Operators read OPEN or CLOSED through a window in the breaker's front. The sign has to ride on a link that drops about 32 mm as the breaker closes.

Use the link's lower M4 screw, where it lies with the breaker open, as origin, the second being 23 mm above it. The mounting face is vertical, runs front to back, and lies 18.5 mm left of the window's centreline. The window is 35 x 22 mm, centred 96 mm up; its pane ends 106.5 mm forward. The sign passes through a cover opening 56 mm wide, from 23 to 146 mm up.

A stroke counter fills the space below 49 mm under the window. Its plunger, 77 mm forward and 19 mm left of the window's centreline, tops out at 56 mm and needs a push of 3 to 5 mm each closing. A rocker's eye of 13 mm radius swings in the mounting plane, 53 mm up, its arm leading rearward.

2,000 a year.

The sign must face forward while its mounting runs front to back, so one bend makes the part. I laser-cut it from 1.5 mm DC01, light enough to ride on a fast link.

The face is 40 mm wide, more than the window's 35, and 56 mm high, from 84 to 140 mm up. When open, the window shows its lower part. After the 32 mm drop it shows the upper part, so one face has room for both signs. It stands 102 mm forward, 4.5 mm behind the pane.

At the bottom of its travel the face is at 52 mm, 3 mm above the counter. The side web's lower edge comes down over the plunger and pushes it 4 mm, so no separate counter arm is needed.

The web narrows on its way back to two 4.5 mm screw holes. Its upper edge dips in front of and below the rocker's eye, which needs room to swing. The part is powder-coated green. The coat alone would leave the face blank and tell an operator nothing, so I have both words screen-printed in white on the cured coat before the part is fitted. OPEN stands in the middle of the band between 85 and 107 mm up, CLOSED in the middle of that between 117 and 139 mm. Green alone would be taken for open, so the face is first printed red from 112 mm up. Narrow letters 6 mm high keep CLOSED to about 28 mm of the window's 35, and leave 8 mm above and below each word for an operator who looks in at a slant.

CAD program (build123d, mm):

```python
"""Position flag. Screwed to the drive link.

x = 0 is the window's centreline, y runs rearward and z up; the link's lower screw lies at y = 95, z = 312.
"""

from math import acos, atan2, cos, degrees, radians, sin, tan
from build123d import *

CUT = Mode.SUBTRACT
PX = (1, 0, 0)
PY = (0, 1, 0)
PZ = (0, 0, 1)


def polar(centre, radius, angle):
    return centre[0] + radius * cos(radians(angle)), centre[1] + radius * sin(radians(angle))


def bearing(a, b):
    """Direction from a to b, in degrees."""
    return degrees(atan2(b[1] - a[1], b[0] - a[0]))


COVER_T = 1.5
FLAG_Z = 408
FLAG_SCREWS, FLAG_X = [(95, 312), (95, 335)], 20


def outline(points):
    """A face through the corners (u, v), or (u, v, radius) where a corner is rounded."""
    marks = []
    for before, corner, after in zip(points[-1:] + points[:-1], points, points[1:] + points[:1]):
        here = Vector(corner[:2])
        if len(corner) < 3 or not corner[2]:
            marks.append([here])
            continue
        a, b = (Vector(before[:2]) - here).normalized(), (Vector(after[:2]) - here).normalized()
        half = acos(a.dot(b)) / 2
        run = corner[2] / tan(half)
        marks.append([here + a * run, here + (a + b).normalized() * corner[2] * (1 / sin(half) - 1), here + b * run])
    if sum(p[0] * q[1] - q[0] * p[1] for p, q in zip(points, points[1:] + points[:1])) < 0:
        marks = [m[::-1] for m in marks[::-1]]
    edges = []
    for mark, following in zip(marks, marks[1:] + marks[:1]):
        if len(mark) == 3:
            edges.append(Edge.make_three_point_arc(*mark))
        if (following[0] - mark[-1]).length > 1e-6:
            edges.append(Edge.make_line(mark[-1], following[0]))
    return Face(Wire(edges))


def shape(points, mode=Mode.ADD):
    add(outline(list(points)), mode=mode)


def discs(d, *centres, mode=Mode.ADD):
    with Locations(*centres):
        Circle(d / 2, mode=mode)


def holes(d, *centres):
    discs(d, *centres, mode=CUT)


def faces_of_sheet(line, t, r):
    """Both faces of a bent sheet that lies to the right of the line, with inner bend radius r."""
    ways = [bearing(a, b) for a, b in zip(line, line[1:])]
    near, far = [], []
    for point, come, go in zip(line, ways[:1] + ways, ways + ways[-1:]):
        bend = (go - come + 180) % 360 - 180
        near.append((*point, bend and (r if bend > 0 else r + t)))
        far.append((*polar(point, t / cos(radians(bend / 2)), come + bend / 2 - 90), bend and (r + t if bend > 0 else r)))
    return near, far


def folded(line, t, r=None):
    """Section of a bent sheet; the inner bend radius is one thickness unless given."""
    near, far = faces_of_sheet(line, t, r or t)
    return near + far[::-1]


def prism(axis, start, end, points, mode=Mode.ADD):
    """An outline extruded along an axis; it is given in (y, z), (x, z) or (x, y)."""
    plane, way = {"x": (Plane.YZ, PX), "y": (Plane.XZ, PY), "z": (Plane.XY, PZ)}[axis]
    extrude(Pos(Vector(way) * start) * (plane * outline(list(points))), end - start, dir=way, mode=mode)


# Once coated, the face is printed with OPEN, centred at z = 408, and CLOSED, centred at z = 440.
t, face, low, high = COVER_T, -7, FLAG_Z - 12, FLAG_Z + 44
with BuildPart() as p:
    prism("z", low, high, folded([(FLAG_X, face), (-FLAG_X, face), (-FLAG_X, 10)], t))
    with BuildSketch(Plane.YZ.offset(-FLAG_X)):
        shape([(10, low), (45, low, 6), (85, 303, 5), (104, 303, 5), (104, 343, 5), (80, 346, 6), (60, 420, 10), (10, high)])
        holes(4.5, *FLAG_SCREWS)
    extrude(amount=t)

result = p.part
```
